- Main plate of a 57 kg floor-scrubbing robot: running gear and brush deck hang below it; tanks, frames and covers stand on it.
- Datum: its centre; x left, y rear, mm.
- From below, M6: wheel brackets (±151,10), (±135,74), (±151,170); wheel springs (±152,52), 135 N each; brush springs (±98,-100).
- From below, M5: nose bracket (±95,-182/-210). Rear bracket, also underneath but with its own threads and screwed from above: (±121,174/206).
- From above, M5: frames (±173,-38/5/112), panel (±25,-123).
- From above, M4: covers and sensors (±45,±233), (±225,-48/-30/74), (±206,±160), (±157,211), (±165,-170), (±100,-162); 200 N actuator (±28,-84/-104); guides (±80±18,-28).
- Lidar: M3 (±26,-198±20).
- Passing through or into it: tyres 165 x 46 (±190,52), 2.5 mm in at full bump; tank foot 199 x 89 (0,85); guides Ø21; actuator Ø32 (0,-94); lidar Ø50; hoses Ø33 (0,-30), (39,-28); drains (-18,154), (-89,151); cables and water tubes, in 20 mm grommets (±144,-16), (±56,196), (-42,-24), (40,-60), (-118,-50), (-62,-62) and 44 x 20 ones (±62,-104).
- Room: 467 x 483, corner radius 153. Damp. 2,000 a year.

Nearly everything here is a hole at a given place, so I make one flat plate of 3.04 mm S235. The laser cuts outline and openings in one setting, and no bend shifts their positions. A press tool for so large a blank wouldn't pay at 2,000 a year. The outline, 464 x 480 mm, leaves 1.5 mm to the cover all round.

Most screws arrive where no spanner reaches the far side, so their holes take self-clinching nuts, pressed in from the face opposite the screw. The rear bracket brings its own threads and gets plain 5.5 mm holes. The lidar's small screws hold in M3 threads cut in the plate.

One guide screw holds in the plate too: the left guide's inner one, at (62,-28), sits 5.5 mm from the hose opening, and an M4 clinch nut needs 6.9 mm, or the edge bulges and the nut loses its grip. So that hole is made 3.3 mm and tapped M4, which the same screw fits; the plate's 3.04 mm gives it four turns of thread. The model shows it, like the lidar's, at the thread's outer diameter.

Each tyre gets a window of 52 x 58 mm, 3 mm clear at either side. The tank's foot drops into a 200 x 90 mm opening, which locates it. Both large hoses share one opening, so the moving one has room to sway. Powder coating, masked at the threads, keeps the damp off.

The model, in build123d:

```python
"""Chassis plate. The origin lies on the floor under the plate's centre; the plate's underside is at z = 170."""

from collections import namedtuple
from math import cos, radians, sin, tan
from build123d import *

PLATE = 3.04
CLEAR = {3: 3.4, 4: 4.5, 5: 5.5, 6: 6.6, 8: 8.4, 10: 10.5}  # ISO 273 clearance holes
CLINCH = {3: 4.2, 4: 5.4, 5: 6.4, 6: 8.7}
SIDES = (-1, 1)  # right, left


def both(*points):
    """The points of the left side and their twins on the right."""
    return [(s * p[0], *p[1:]) for p in points for s in SIDES]


def grid(us, vs):
    vs = list(vs)
    return [(u, v) for u in us for v in vs]


def polar(r, angle, centre=(0, 0)):
    return (centre[0] + r * cos(radians(angle)), centre[1] + r * sin(radians(angle)))


BASE_CORE = (80, 88)
CHASSIS_Z, CHASSIS_R = 170, 152
SHELL_SCREW_R = 145
LIDAR_Y = -198
LIDAR_SCREWS = grid((-26, 26), (LIDAR_Y - 20, LIDAR_Y + 20))
SIDE_X = BASE_CORE[0] + SHELL_SCREW_R
SHELL_SCREWS = both(*grid((45,), (s * (BASE_CORE[1] + SHELL_SCREW_R) for s in SIDES)), (SIDE_X, -48),
                    *(polar(SHELL_SCREW_R, a, BASE_CORE) for a in (30, 58)),
                    polar(SHELL_SCREW_R, -30, (BASE_CORE[0], -BASE_CORE[1])))
SLOT_SCREWS = both((165, -170), (100, -162))
RANGER_Y, RANGER_PITCH = 22, 104
RANGER_SCREWS = both(*((SIDE_X, RANGER_Y + s * RANGER_PITCH / 2) for s in SIDES))
INLET_X = -118
MOTOR_AT = (-60, 137)
LIFT_Y = -94
LIFT_SCREWS = grid((-28, 28), (LIFT_Y - 10, LIFT_Y + 10))
DECK_SEATS = both((98, -100))
POSTS = both((50, -24))
GUIDES = both((80, -28))
Bush = namedtuple("Bush", "bore d length flange_d flange screw neck")
GUIDE_BUSH, POST_BUSH = Bush(15, 21, 50, 46, 5, 18, 40), Bush(10.5, 15, 32, 37, 4, 14, 0)
GUIDE_SCREWS, POST_SCREWS = ([(x + s * bush.screw, y) for x, y in places for s in SIDES] for places, bush in ((GUIDES, GUIDE_BUSH), (POSTS, POST_BUSH)))
WHEEL_W = 46
TRACK = 380
AXLE_Y = 52
WHEEL_WINDOW = (WHEEL_W + 6, 58)  # at full bump the tyre rises 2.5 mm into the plate
SPRING_X = 152
BAY_SCREWS = both((151, 10), (135, 74), (151, 170))
SPRING_SEATS = both((SPRING_X, AXLE_Y))
REAR_BRACKET_SCREWS, NOSE_BRACKET_SCREWS = both((121, 174), (121, 206)), both((95, -182), (95, -210))
FRAME_SCREWS = both((173, -38), (173, 5), (173, 112))
PANEL_Y = -136
PANEL_FEET = both((25, PANEL_Y + 13))
CORNER_X = 144
EXHAUST_AT = (39, -28)
HAND_ANGLE = 98
HAND_AT, HAND_END = (polar(r, HAND_ANGLE, (-BASE_CORE[0], BASE_CORE[1])) for r in (64, 157.8))
OVERFLOW_AT = (-62, -62)
SEAT = (100, 40, 130)  # the recovery tank's foot: half width, front, rear
HOSE_D = 33
DRAIN_AT = (-18, 154)
BATTERY_WAY, BRUSH_WAY, FEED_WAY, WHEEL_WAYS, REAR_WAYS, WAY_D = (-42, -24), (40, MOTOR_AT[0]), (INLET_X,
        -50), both((CORNER_X, -16)), both((56, 196)), 20  # holes for cables and water tubes
ROUND_WAYS = WHEEL_WAYS + REAR_WAYS + [BATTERY_WAY, BRUSH_WAY, FEED_WAY, OVERFLOW_AT]
FRONT_WAYS = both((62, -104))
FRONT_WAY = (44, WAY_D)
CUT = Mode.SUBTRACT


def at_z(z):
    return Plane.XY.offset(z)


def outline(*corners):
    """A face from its corners (u, v) or (u, v, radius)."""
    points, edges, ends = [Vector(c[0], c[1]) for c in corners], [], []
    for k, (p, c) in enumerate(zip(points, corners)):
        back, on = (points[k - 1] - p).normalized(), (points[(k + 1) % len(points)] - p).normalized()
        half, r = radians(back.get_angle(on)) / 2, c[2] if len(c) > 2 else 0
        ends.append((p + back * (r / tan(half)), p + on * (r / tan(half)), p + (back + on).normalized() * (r / sin(half) - r), r))
    for k, (a, b, middle, r) in enumerate(ends):
        if (a - ends[k - 1][1]).length > 1e-6:
            edges.append(Edge.make_line(ends[k - 1][1], a))
        if r:
            edges.append(Edge.make_three_point_arc(a, middle, b))
    face = Face(Wire(edges))
    return face if face.normal_at().Z > 0 else -face


def rect(u0, u1, v0, v1, r=0, r1=None):
    """A rectangle with corner radius r at v0 and r1 at v1."""
    r1 = r if r1 is None else r1
    return outline((u0, v0, r), (u1, v0, r), (u1, v1, r1), (u0, v1, r1))


def centred(size, at=(0, 0), r=None, grow=0):
    """A rounded rectangle about a point; without r, an oblong."""
    w, h = size[0] / 2 + grow, size[1] / 2 + grow
    return rect(at[0] - w, at[0] + w, at[1] - h, at[1] + h, min(w, h) if r is None else max(r + grow, 0))


def disc(d, at=(0, 0)):
    return Face(Wire([Edge.make_circle(d / 2, Plane((*at, 0)))]))


def plan(core, r):
    return rect(-core[0] - r, core[0] + r, -core[1] - r, core[1] + r, r)


def pierce(plane, t, *sets):
    """Holes through sheet: (points, diameter) each. A hole at a thread's major diameter is tapped."""
    windows(plane, t, *(disc(d, p) for points, d in sets for p in points))


def windows(plane, t, *faces):
    extrude([plane * face for face in faces], t, mode=CUT)


EDGE_SCREWS = GUIDE_SCREWS[2:3]  # the left guide's inner one: too near the hose opening for a clinch nut, so it's tapped M4
CHASSIS_NUTS = SHELL_SCREWS + SLOT_SCREWS + RANGER_SCREWS + LIFT_SCREWS + [p for p in GUIDE_SCREWS if p not in EDGE_SCREWS]

(x, y), r = EXHAUST_AT, HOSE_D / 2 + 1
hoses = outline((-20, -61, 19), (20, -61, 10), (20, y - r, 4), (x + r, y - r, r), (x + r, y + r, r), (20, y + r, 2), (20, -3, 5), (-20, -3, 19))
with BuildPart() as plate:
    extrude(at_z(CHASSIS_Z) * plan(BASE_CORE, CHASSIS_R), PLATE)
    windows(at_z(CHASSIS_Z), PLATE, rect(-SEAT[0], *SEAT, 20), *(centred(WHEEL_WINDOW, at, 6) for at in both((TRACK / 2, AXLE_Y))),
            *(centred(FRONT_WAY, at) for at in FRONT_WAYS), hoses)
    pierce(at_z(CHASSIS_Z), PLATE, (CHASSIS_NUTS, CLINCH[4]), (LIDAR_SCREWS, 3), (EDGE_SCREWS, 4), (FRAME_SCREWS + PANEL_FEET + NOSE_BRACKET_SCREWS, CLINCH[5]),
           (BAY_SCREWS + SPRING_SEATS + DECK_SEATS, CLINCH[6]), (REAR_BRACKET_SCREWS, CLEAR[5]), ([(0, LIDAR_Y)], 50.5),
           (GUIDES, GUIDE_BUSH.d + 0.3), ([(0, LIFT_Y)], 32.5),
           (ROUND_WAYS, WAY_D), ([DRAIN_AT], 22), ([HAND_AT], 26))

result = plate.part
```
